This is the frame and sole of a one-hand block plane; 10,000 are needed a year. Distances run from the toe along the sole and upward from the sole. A plain blade, 34.9 mm wide, 2 mm thick and 88.5 mm long, lies at 23 degrees with its edge at 37 mm, level with the sole, and needs side play for squaring. Clamping presses it down with 1,170 N at 7 mm and 440 N at 62 mm up from its edge. A 4 mm cross rod at 52.4 mm, 20.1 mm up, pulls upward with 1,610 N; its ends are spread to 4.5 mm after fitting and must not stand proud. A 35 mm wide cap passes between the sides. The forefinger presses on the toe, and hammer taps on the heel draw the blade back. The opening ahead of the edge is at most 2 mm. Keep it light, within 160 x 50 mm, and castable in boxes that part on a flat plane.

The sole must wear slowly and the shape is an open trough, so I cast it in grey iron, sole down. The channel opens upward with 1.5 degrees of draft and needs no core.

The walls are 3.5 mm thick at the rod and rise to a 28.5 mm hump, which leaves about 4 mm of iron over the hole. Countersinks 5.1 mm wide let the rod's ends sit inside the faces.

A solid ramp under the whole blade would add more than 100 g. A short bed and two posts, 7 mm across at the foot, do the work, milled in one plane. The pocket is 36.4 mm wide, giving 0.75 mm of play a side.

The mouth starts 1.5 mm ahead of the edge, and a rib, its top 9.5 mm above the sole, stiffens the body in front of it. A dished rest, 20.5 mm across, takes the forefinger, and a 12 mm lug on the heel takes the hammer. Sole, bed and posts carry machining stock and stay free of paint.

CAD program (FreeCAD, mm):

```python
"""Body."""

import FreeCAD as App
import Part
from FreeCAD import Vector
from math import atan2, cos, pi, radians, tan

DRAFT = 1.5
STOCK, SOLE_STOCK = 1.5, 2  # iron that is machined away
ROOT_R, RIM_R = 1.5, 1  # inside corners, outside edges
LENGTH = 140
WIDTH, CHANNEL_W, FLOOR = 45, 36, 3.5  # walls thick enough for iron to fill
WIDEST_X, SIDE_R, CHANNEL_R = 58, 560, 800  # the sides are flat arcs, boat fashion
WALL_TOP = [(-1, 4), (8, 6.5), (20, 8.5), (31, 13.5), (46, 24), (62, 28.5), (77, 24), (97, 11), (112, 6.5), (128, 5.5), (141, 4)]
REST_X, REST_D, REST_TOP, REST_DRAFT = 12, 20.5, 7.5, 5
DISH_D, DISH_DEPTH = 17, 1
RIB_X, RIB_W, RIB_TOP, RIB_DRAFT = 33, 8, 9.5, 10
POST_X, POST_D = 96.5, 7
POST_PITCH = 16  # two posts side by side
LUG_L, LUG_R, LUG_NOSE_R, LUG_INSET = 12, 4, 2, 0.3
EDGE_X, BED_ANGLE = 37, 23  # where the plane of the bed meets the sole
MOUTH_GAP, MOUTH_W, MOUTH_R, MOUTH_DEPTH = 1.5, 3.5, 1.6, 5  # cut up into the corners of the throat
BED_L, THROAT, THROAT_R, SIDE_PLAY = 18, 1, 3.2, 0.75
BLADE_W = 34.9
ROD_X = 22
ROD_Z = 12.5
ROD_HOLE = 4.1
ROD_SINK = 5.1
BED = App.Placement(Vector(EDGE_X, 0, 0), App.Rotation(Vector(0, 1, 0), -BED_ANGLE))
ROD = BED.multVec(Vector(ROD_X, 0, ROD_Z))
ROD_SPAN = round(WIDTH - 2 * (ROD.z + SOLE_STOCK) * tan(radians(DRAFT)), 1)  # over the countersinks
POST_SEAT = (POST_X - EDGE_X) / cos(radians(BED_ANGLE))  # up the bed
POCKET_L, POCKET_W = POST_SEAT + POST_D, BLADE_W + 2 * SIDE_PLAY
MOUTH_X = EDGE_X - MOUTH_GAP + MOUTH_W / 2


def boat(width, radius, z):
    """The plan between two flat arcs that are `width` apart at WIDEST_X."""
    plan = Part.makePlane(LENGTH + 10, 2 * width, Vector(-5, -width, z))
    for side in (1, -1):
        circle = Part.makeCircle(radius, Vector(WIDEST_X, side * (width / 2 - radius), z))
        plan = plan.common(Part.Face(Part.Wire(circle)))
    return plan.Faces[0].OuterWire


def drafted_boss(x, y, diameter, height, draft):
    """A round boss on the floor of the channel."""
    top_r = diameter / 2 - height * tan(radians(draft))
    return Part.makeCone(diameter / 2, top_r, height, Vector(x, y, FLOOR))


def rounded_block(x, length, height, radius):
    """A block as wide as the pocket, from x onwards, with its upright edges rounded."""
    block = Part.makeBox(length, POCKET_W, height, Vector(x, -POCKET_W / 2, 0))
    upright = [e for e in block.Edges if abs(e.CenterOfMass.z - height / 2) < 0.01]
    return block.makeFillet(radius, upright)


def body_casting():
    """The body as it leaves the sand, with stock on sole, bed and posts."""
    channel_h = 30
    spread = channel_h * tan(radians(DRAFT))  # of each wall, from floor to top
    channel = Part.makeLoft(
        [
            boat(CHANNEL_W, CHANNEL_R, FLOOR),
            boat(CHANNEL_W + 2 * spread, CHANNEL_R + spread, FLOOR + channel_h),
        ],
        True,
    )
    roots = [
        e for e in channel.Edges
        if abs(e.CenterOfMass.z - FLOOR) < 0.01 and e.Length > LENGTH
    ]
    channel = channel.makeFillet(ROOT_R, roots)

    # boat-shaped block with round ends, cut to the line of the walls and hollowed
    block_h = 35
    taper = block_h * tan(radians(DRAFT))
    middle = Vector(LENGTH / 2, 0, -SOLE_STOCK)
    casting = Part.makeCone(LENGTH / 2, LENGTH / 2 - taper, block_h, middle)
    casting = casting.rotated(middle, Vector(0, 0, 1), 90)  # seam away from the ends
    for side in (1, -1):
        centre = Vector(WIDEST_X, side * (WIDTH / 2 - SIDE_R), -SOLE_STOCK)
        casting = casting.common(Part.makeCone(SIDE_R, SIDE_R - taper, block_h, centre))

    line = [Vector(x, -WIDTH, z) for x, z in WALL_TOP]
    spline = Part.BSplineCurve()
    spline.interpolate(line)
    below = Part.makePolygon(
        [line[-1], Vector(line[-1].x, -WIDTH, -5), Vector(line[0].x, -WIDTH, -5), line[0]]
    )
    walls = Part.Face(Part.Wire([spline.toShape()] + below.Edges)).extrude(Vector(0, 2 * WIDTH, 0))
    casting = casting.common(walls).cut(channel)
    rims = [
        e
        for f in casting.Faces
        if isinstance(f.Surface, Part.SurfaceOfExtrusion)
        for e in f.Edges
        if e.Length > LENGTH / 2
    ]
    casting = casting.makeFillet(RIM_R, rims)

    # finger rest
    rest = drafted_boss(REST_X, 0, REST_D, REST_TOP - FLOOR, REST_DRAFT)
    rest = rest.makeFillet(RIM_R, [max(rest.Edges, key=lambda e: e.CenterOfMass.z)])
    casting = casting.fuse(rest)

    # posts under the blade
    post_top = BED.multVec(Vector(POST_SEAT + POST_D / 2, 0, STOCK)).z
    for side in (1, -1):
        casting = casting.fuse(
            drafted_boss(POST_X, side * POST_PITCH / 2, POST_D, post_top - FLOOR, DRAFT)
        )
    feet = [e for e in casting.Edges if e.isClosed() and abs(e.CenterOfMass.z - FLOOR) < 0.01]
    casting = casting.makeFillet(RIM_R, feet)

    # dish in the finger rest
    centre = Vector(REST_X, 0, REST_TOP)
    depth = Vector(0, 0, DISH_DEPTH)
    ellipse = Part.Ellipse(centre + Vector(DISH_D / 2, 0, 0), centre + depth, centre)
    half_ellipse = Part.Wire(
        [
            Part.ArcOfEllipse(ellipse, -pi / 2, pi / 2).toShape(),
            Part.makeLine(centre + depth, centre - depth),
        ]
    )
    casting = casting.cut(Part.Face(half_ellipse).revolve(centre, Vector(0, 0, 1), 360))

    # rib ahead of the mouth and pad for the bed, from wall to wall
    foot, top = [BED.multVec(Vector(x, 0, STOCK)) for x in (0, BED_L)]
    heel = top.x + STOCK
    front = REST_X + REST_D / 2 + 1.5 * RIM_R  # clear of the finger rest
    back = EDGE_X + 1.25 * BED_L
    crest_w = RIB_W - 2 * (RIB_TOP - FLOOR) * tan(radians(RIB_DRAFT))
    buried = FLOOR - foot.z  # part of the pad below the floor
    across = [
        (front, 0),
        (front, FLOOR),
        (RIB_X - RIB_W / 2, FLOOR),
        (RIB_X - crest_w / 2, RIB_TOP),
        (RIB_X + crest_w / 2, RIB_TOP),
        (RIB_X + RIB_W / 2, FLOOR),
        (foot.x + buried / tan(radians(BED_ANGLE)), FLOOR),
        (top.x, top.z),
        (heel - STOCK * buried / (top.z - foot.z), FLOOR),
        (back, FLOOR),
        (back, 0),
        (front, 0),
    ]
    outline = Part.makePolygon([Vector(x, -CHANNEL_W / 2 - 1, z) for x, z in across])
    rib_and_pad = Part.Face(outline).extrude(Vector(0, CHANNEL_W + 2, 0))
    corners = [
        e for e in rib_and_pad.Edges
        if abs(e.CenterOfMass.y) < 0.01 and RIB_X - RIB_W < e.CenterOfMass.x < heel
    ]
    casting = casting.fuse(rib_and_pad.makeFillet(ROOT_R, corners))

    # lug on the heel, which is struck to draw the blade back
    end = Vector(LENGTH - LUG_INSET, 0, FLOOR - LUG_INSET)
    tip = end - Vector(LUG_L, 0, 0)
    corner = end + Vector(0, 0, LUG_R)
    reach = LUG_NOSE_R / tan(atan2(LUG_L, LUG_R) / 2)  # of the nose radius, from the corner
    nose_start = corner - Vector(0, 0, reach)
    nose_end = corner + (tip - corner).normalize() * reach
    nose_centre = nose_start - Vector(LUG_NOSE_R, 0, 0)
    nose_middle = nose_centre + (corner - nose_centre).normalize() * LUG_NOSE_R
    lug = Part.Wire(
        Part.makePolygon([nose_end, tip, end, nose_start]).Edges
        + [Part.Arc(nose_start, nose_middle, nose_end).toShape()]
    )
    return casting.fuse(Part.Face(lug).revolve(end, Vector(1, 0, 0), 360))


# the sole
body = body_casting().cut(
    Part.makeBox(4 * LENGTH, 4 * WIDTH, 2 * SOLE_STOCK, Vector(-2 * LENGTH, -2 * WIDTH, -2 * SOLE_STOCK))
)
mouth = rounded_block(MOUTH_X - MOUTH_W / 2, MOUTH_W, MOUTH_DEPTH, MOUTH_R)
# throat, bed and the tops of the posts in one plane, and the blade's room between the walls
pocket = rounded_block(-THROAT, POCKET_L, 25, THROAT_R)
pocket.Placement = BED
# countersunk hole for the rod, open outwards
rod_profile = Part.makePolygon(
    [
        ROD + Vector(r, y, 0)
        for r, y in [
            (0, 0),
            (ROD_HOLE / 2, 0),
            (ROD_HOLE / 2, ROD_SPAN / 2 - (ROD_SINK - ROD_HOLE) / 2),
            (ROD_SINK / 2, ROD_SPAN / 2),
            (ROD_SINK / 2, ROD_SPAN),
            (0, ROD_SPAN),
            (0, 0),
        ]
    ]
)
rod_hole = Part.Face(rod_profile).revolve(ROD, Vector(0, 1, 0), 360)
body = body.cut(mouth).cut(pocket).cut(rod_hole).cut(rod_hole.mirror(Vector(0, 0, 0), Vector(0, 1, 0)))

result = body.removeSplitter()
Part.show(result)
```
